Design the housing that turns about a robot's bend axis (x) and carries the last joint below it (axis z). Datum: where the axes cross.
- Bend reducer, entering from +x: flange 189 mm, seated at x = −22, with sixteen M8 on a 174 circle; 160 mm pilot reaching to x = −50.
- Lower joint's housing, at z = −124: eight M8 at 47 mm radius, 8 mm dowel at (47, 0).
- Three gears, 44 mm across and 14 wide, just above that face at x = 0, −40 and −80. The middle one turns on a 12 mm pin.
- Upright shaft at x = −80: 47 mm bearing from z = −47 to −33. It goes in from below with its 43 mm bevel gear fitted.
- Bearing cover, at x = −108: 54 mm spigot, four M5 on a 68 circle.
- Cross shaft along x, its end bearing in that cover. It goes in from +x with a 43 mm bevel gear fitted, which meshes with the upright shaft's and ends at x = −48.
- Gauge hole for zeroing the bend axis: 6 mm, 10 deep, in the +y side at x = −32, z = 0.
- Peak torque: 2,400 N m about x, 1,200 about z.
- Grease-tight, with two M10 x 1 grease plugs on the −x side; 1,500 a year.

The housing has to hold the bend reducer, the lower joint's housing and a gear train square to each other, so it is one casting. Ductile iron takes the 2,400 N m peak through short M8 threads. Sand casting suits the volume, with one core for the reducer's room and two for the flat sides.

On the bend side the flange sinks into a 192 mm recess. The outside is 220 mm there, which leaves a 14 mm rim. The 160 mm bore runs 2 mm deeper than the pilot, so the reducer seats on its flange.

The upright shaft decides the boring from below: 49 mm for clearance, 47 for the bearing, then 44, which lets the bevel gear through. The gears lie in three 50 mm pockets, 20 deep. At a pitch of 40 the pockets run into one another and leave 3 mm round the teeth. The pin is pressed into a hole 10 mm deep in their floor.

Three sides are milled, then the housing is painted.

CAD program (CadQuery, mm):

```python
"""Tilt housing."""

import math
import cadquery as cq

PITCH = {5: 0.8, 8: 1.25, 10: 1}  # ISO 261; the grease ports are M10 x 1
EDGE = (0.5, 0.5)
SEAL_LEAD = (0.9, 2.5)  # 20 degrees, where an O-ring enters a bore or a lip goes over a shaft: across, along
JOURNAL = 0.01  # on the diameter of a bearing's journal: k5 to m5
STOCK = 3  # on the machined faces of castings


def polar(radius, angle, about=(0, 0)):
    return (about[0] + radius * math.cos(math.radians(angle)), about[1] + radius * math.sin(math.radians(angle)))


def ring(diameter, count):
    """A bolt circle; the holes straddle the first axis."""
    return [polar(diameter / 2, 360 * (k + 0.5) / count) for k in range(count)]


IDLER_AT, DROP_AT = (-40, 0), (-80, 0)
J5_BACK = 160
J5_FLANGE_X = 16 - 38
TILT_R, TILT_BACK, TILT_COVER_X, TILT_FOOT = 110, -66, -108, -124
TILT_WAIST = [(-122, -50, 62, 22), (-96, -70, 76, 24), (-60, -72, 92, 24), (-24, -60, 103, 24)]  # z, back, half width, corner
DROP_BEARING = 47 + JOURNAL
J6_HOUSING_SCREWS = [polar(47, s * a) for a in (24, 59, 94, 129) for s in (1, -1)]
J6_DOWEL_AT = (47, 0)
J6_NECK = 72
J6_LOBE = 33


def outline(points):
    """A closed wire through corners; a third number rounds that corner."""
    face = cq.Face.makeFromWires(cq.Wire.makePolygon([cq.Vector(*p[:2]) for p in points], close=True))
    for x, y, radius in [p for p in points if len(p) == 3]:
        corner = min(face.Vertices(), key=lambda v: math.dist(v.toTuple()[:2], (x, y)))
        face = face.fillet2D(radius, [corner])
    return face.outerWire()


def turned(profile, at=cq.Plane.named("XY")):
    """Revolves (radius, z) corners about the z axis of the plane; a third number rounds that corner."""
    half = cq.Plane(at.origin, at.xDir, at.yDir * -1)
    wire = outline(profile).moved(half.location)
    return cq.Workplane(half).add(wire).toPending().revolve(360, (0, 0, 0), (0, 1, 0))


def belt(neck, lobe, z):
    """The wire of a belt round the neck and the lobe over the drop shaft."""
    a = math.degrees(math.acos((lobe - neck) / math.dist((0, 0), DROP_AT)))
    return (
        cq.Workplane("XY", origin=(0, 0, z))
        .moveTo(*polar(neck, -a))
        .threePointArc((neck, 0), polar(neck, a))
        .lineTo(*polar(lobe, a, DROP_AT))
        .threePointArc((DROP_AT[0] - lobe, 0), polar(lobe, -a, DROP_AT))
        .close()
        .val()
    )


def tapped(size, depth):
    """A tap drill runs three pitches past its thread."""
    return [(size, depth), (size - PITCH[size], depth + 3 * PITCH[size])]


def drill(face, points, steps, fit=None, lead=EDGE, over=0):
    """Cutters for stepped bores (diameter, depth) along the normal of the face; the bore that fits has a lead-in."""
    profile, top = [(0, -over)], -over
    for d, depth in steps:
        if d == fit:
            profile += [(d / 2 + lead[0], top), (d / 2, top + lead[1])]
        else:
            profile.append((d / 2, top))
        profile.append((d / 2, depth))
        top = depth
    cutter = turned(profile + [(0, top)]).val()
    return face.pushPoints(points).eachpoint(lambda loc: cutter.moved(loc), True)


# the casting's skin
body = turned(
    [(0, TILT_COVER_X - STOCK), (42, TILT_COVER_X - STOCK), (46, -92, 12), (TILT_R - 2, TILT_BACK + 6, 26), (TILT_R, 0, 5), (0, 0)],
    cq.Plane.named("YZ"),
)
foot = cq.Solid.makeLoft(
    [belt(neck, lobe, z) for z, neck, lobe in ((TILT_FOOT - STOCK, J6_NECK, J6_LOBE), (-104, 58, 32), (-97, 50, 28))], True
)
waist = cq.Solid.makeLoft(
    [
        outline([(back, -wide, r), (-1, -wide, r), (-1, wide, r), (back, wide, r)]).moved(cq.Location(cq.Vector(0, 0, z)))
        for z, back, wide, r in TILT_WAIST
    ],
    True,
)
drop = turned([(0, -106), (31.5, -106), (30.5, -30), (23, -20), (0, -20)], cq.Plane.named("XY", (*DROP_AT, 0)))
port_boss = turned([(0, -12), (16, -12), (14, 0, 2), (0, 0)], cq.Plane((-114, 0, -75), (0, 1, 0), (-1, 0, 0)))
housing = body.union(foot).union(waist).union(drop).union(port_boss)

# the room inside
room = turned(
    [
        (0, TILT_COVER_X - 40),
        (24, TILT_COVER_X - 40),
        (24, -49),
        (76, -49, 4),
        (77, J5_FLANGE_X + STOCK),
        (92, J5_FLANGE_X + STOCK, 3),
        (93, 40),
        (0, 40),
    ],
    cq.Plane.named("YZ"),
)
housing = housing.cut(room)

# the stock comes off the machined faces
housing = housing.cut(cq.Workplane("YZ", origin=(TILT_COVER_X, 0, 0)).circle(48).extrude(-10))
housing = housing.cut(cq.Workplane("XY", origin=(-20, 0, TILT_FOOT)).rect(210, 160).extrude(-10))

# workplanes that look into the material
seat_face = cq.Workplane("ZY")
flange_face = cq.Workplane("ZY", origin=(J5_FLANGE_X, 0, 0))
cover_face = cq.Workplane("YZ", origin=(TILT_COVER_X, 0, 0))
foot_face = cq.Workplane("XY", origin=(0, 0, TILT_FOOT))
drop_face = cq.Workplane("XY", origin=(0, 0, TILT_FOOT + 20))

# J5 reducer
housing = housing.cut(drill(seat_face, [(0, 0)], [(192, -J5_FLANGE_X), (J5_BACK, 52)], J5_BACK, SEAL_LEAD))
housing = housing.cut(drill(flange_face, ring(174, 16), tapped(8, 16)))

# cross room and its cover
housing = housing.cut(drill(cover_face, [(0, 0)], [(54, 60)], 54))
housing = housing.cut(drill(cover_face, ring(68, 4), tapped(5, 12)))

# drop gears
housing = housing.cut(drill(foot_face, [(0, 0), IDLER_AT, DROP_AT], [(50, 20)]))
housing = housing.cut(
    drill(drop_face, [DROP_AT], [(49, 57), (DROP_BEARING, 71.3), (44, 90)], DROP_BEARING)
)  # the shaft goes in with its mitre gear on

# J6 housing
housing = housing.cut(drill(foot_face, J6_HOUSING_SCREWS, tapped(8, 13)))
housing = housing.cut(drill(drop_face, [IDLER_AT], [(11.98, 10)], 11.98))  # P7 for the h6 pin
housing = housing.cut(drill(foot_face, [J6_DOWEL_AT], [(8, 12)], 8))

# spot-faced grease ports through the cast wall
for x, z, wall, over in ((-79, 64, 28, 10), (-114, -75, 12, 2)):
    port_face = cq.Workplane("YZ", origin=(x, 0, z))
    housing = housing.cut(drill(port_face, [(0, 0)], [(18, 1)] + tapped(10, wall + 4), over=over))

# a reamed hole by which the axis is zeroed
housing = housing.cut(drill(cq.Workplane("XZ", origin=(0, TILT_R, 0)), [(-32, 0)], [(6, 10)], 6))

result = housing
```
